An upright filter wheel in a light meter needs a light-tight front housing. The datum is the wheel's axis at the flat back plate, with x right, y up and z forward. The wheel is 68 mm across and reaches z 7; its 14 mm hub reaches z 14. A 10 mm beam passes at (6.7, −25.1), entering by a tube with a 15 mm spigot, 3 mm long; the tube's shoulder stays 0.8 mm off the housing, on a 16 × 1 O-ring. Filters are changed at (−25.1, 6.7) through an 18 mm plugged hatch; an M4 × 35 thumb screw from above locks the plug, its tip 8 mm over the plug's centre, in a groove centred on z 12.5. The housing stands on a base 40 mm below the axis, held by M3 screws from below at x ±19, z 12. The back plate has M3 threads for it at (13.2, 36.2), (−37.9, −6.7) and (24.7, −29.5). On its front it carries a sensor bracket by M3 screws at (−4.5, 35.5) and (4, 35.5), and a sheet shield at (20.7, −2) and (20.7, 23). Yearly need: 300.

Every opening here is a possible light leak, so the housing is one milled cup of aluminium 6061-T6, anodised black, with no seams of its own.

It is 17 mm deep. The wheel's room is 70 mm across and 8 mm deep, 1 mm clear of the wheel all round and in front. Only the hub gets a deeper recess, 18 mm across to z 15. That leaves a 9 mm front wall, thick enough for the hatch plug and for all the M3 threads.

The outline is a 42 mm radius with a 48 mm wide foot. The two foot threads lie at z 12, inside the front wall. The upper left is squared off to carry the locking screw: clearance above, then 9 mm of M4 thread down to the hatch.

The beam's 10 mm bore opens into a 15.5 mm recess, 3 mm deep. The spigot enters it by 2.2 mm and so overlaps the joint, and the O-ring, pressed on the flat face round the recess, shuts out the light. Three screw holes through the 7 mm rim pull the housing against the back plate.

The part in build123d (millimetres):

```python
"""Wheel housing, about the wheel's axis at the back plate: x right, y up, z forward.

The names of directions are those of a part that lies on its back: on the housing UP points forward, FRONT down and BACK up.
WHEEL, HOUSING_Y and SHIELD_SCREWS are measured in the upright instrument, with z up from the underside of the base; there the names hold.
"""

from build123d import *

UP = (0, 0, 1)
FRONT = (0, -1, 0)
BACK = (0, 1, 0)
RIGHT = (1, 0, 0)
SIDES = (-1, 1)
CUT = Mode.SUBTRACT
PITCH = {2.5: 0.45, 3: 0.5, 4: 0.7, 5: 0.8, 6: 1, 12: 1.5}
CLEAR = {2.5: 2.9, 3: 3.4, 4: 4.5, 6: 6.6}


def at(x, y, z, way=UP, across=None):
    """A place whose z axis points the given way: for a screw, the way its head looks."""
    return Location(Plane((x, y, z), x_dir=across, z_dir=way))


def ring(radius, angles, z=0):
    return [Rot(0, 0, a) * Pos(radius, 0, z) for a in angles]


def within(frames, places):
    return [f * p for f in frames for p in places]


def sunk(places, depth):
    return [p * Pos(0, 0, -depth) for p in places]


HERE = [Pos(0, 0, 0)]
SHEET = 1.5
BASE_T = 6
BASE_BACK = 61
LIGHT_D = 10
HOUSING_R, HOUSING_H, HOUSING_FOOT, FOOT_W, SHOULDER_R, WHEEL_PLATE_T = 42, 17, 40, 48, 14, 6
WHEEL_D = 68
WHEEL_T = 5
WHEEL_Z = 2
HUB_D = 14
HUB_H = 7
HOUSING_ROOM = 8
PLACE_R, LIGHT_ANGLE, INDEX_R = 26, 285, 29
LIGHT, HATCH, INDEX = (Pos(ring(r, [LIGHT_ANGLE + a])[0].position) for r, a in ((PLACE_R, 0), (PLACE_R, -120), (INDEX_R, 150)))
WHEEL = at(-LIGHT.position.X, BASE_BACK - WHEEL_PLATE_T, BASE_T + HOUSING_FOOT, FRONT, RIGHT)
HOUSING_Y = WHEEL.position.Y - HOUSING_H
HOUSING_SCREWS = ring(HOUSING_R - 3.5, (70, 190, 310), HOUSING_H)
FOOT_SCREWS = [at(s * 19, -HOUSING_FOOT - BASE_T, 12, FRONT) for s in SIDES]
PLUG = HATCH * Pos(0, 0, HOUSING_H)
PLUG_D = 18
PLUG_WAIST = 16
KNOB_L = 35
KNOB = PLUG * at(0, PLUG_WAIST / 2 + KNOB_L, -4.5, BACK)  # its tip locks the plug of the filter hatch
SENSOR_SCREWS = [Pos(x, 35.5, HOUSING_H + SHEET) for x in (-4.5, 4)]
SPIGOT_D = 15
SPIGOT_L = 3
SHIELD_SCREWS = [at(14, HOUSING_Y - SHEET, z, FRONT) for z in (44, 69)]


def rod(places, d, low, high, mode=Mode.ADD):
    with Locations(*[p * Pos(0, 0, (low + high) / 2) for p in places]):
        Cylinder(d / 2, high - low, mode=mode)


def drill(places, d, depth):
    rod(places, d, -depth, 0, CUT)


def tap(places, d, depth, pitch=None):
    """A blind thread, its core drilled three pitches deeper."""
    pitch = pitch or PITCH[d]
    drill(places, d, depth)
    drill(places, d - pitch, depth + 3 * pitch)


def housing_form(low, high):
    """Round, with a foot, and a shoulder for the knob."""
    with BuildPart() as form:
        with BuildSketch(Plane.XY.offset(low)) as face:
            Circle(HOUSING_R)
            Rectangle(HOUSING_R, HOUSING_R, align=(Align.MAX, Align.MIN))
            Rectangle(FOOT_W, HOUSING_FOOT, align=(Align.CENTER, Align.MAX))
            with Locations((0, -HOUSING_FOOT)):
                Rectangle(FOOT_W, HOUSING_R, align=(Align.CENTER, Align.MAX), mode=CUT)
            fillet(face.vertices().sort_by(lambda v: v.X - v.Y)[0], SHOULDER_R)
            fillet(face.vertices().filter_by(lambda v: 1 - HOUSING_FOOT < v.Y < -1), 6.5)
        extrude(amount=high - low)
    return form.part


light, wall = LIGHT * Pos(0, 0, HOUSING_H), HOUSING_H - HOUSING_ROOM
with BuildPart() as housing:
    add(housing_form(0, HOUSING_H))
    rod(HERE, WHEEL_D + 2, 0, HOUSING_ROOM, CUT)
    rod(HERE, HUB_D + 4, 0, WHEEL_Z + WHEEL_T + HUB_H + 1, CUT)
    drill(HOUSING_SCREWS, CLEAR[3], HOUSING_H)
    drill([light], LIGHT_D, wall)
    drill([light], SPIGOT_D + 0.5, SPIGOT_L)
    drill([PLUG], PLUG_D, wall)
    drill([KNOB], 4, KNOB_L)
    drill([KNOB], CLEAR[4], KNOB_L - 10)
    tap(sunk(SENSOR_SCREWS + within([WHEEL.inverse()], SHIELD_SCREWS), SHEET), 3, 5.5)
    tap(sunk(FOOT_SCREWS, BASE_T), 3, 7)

result = housing.part
```
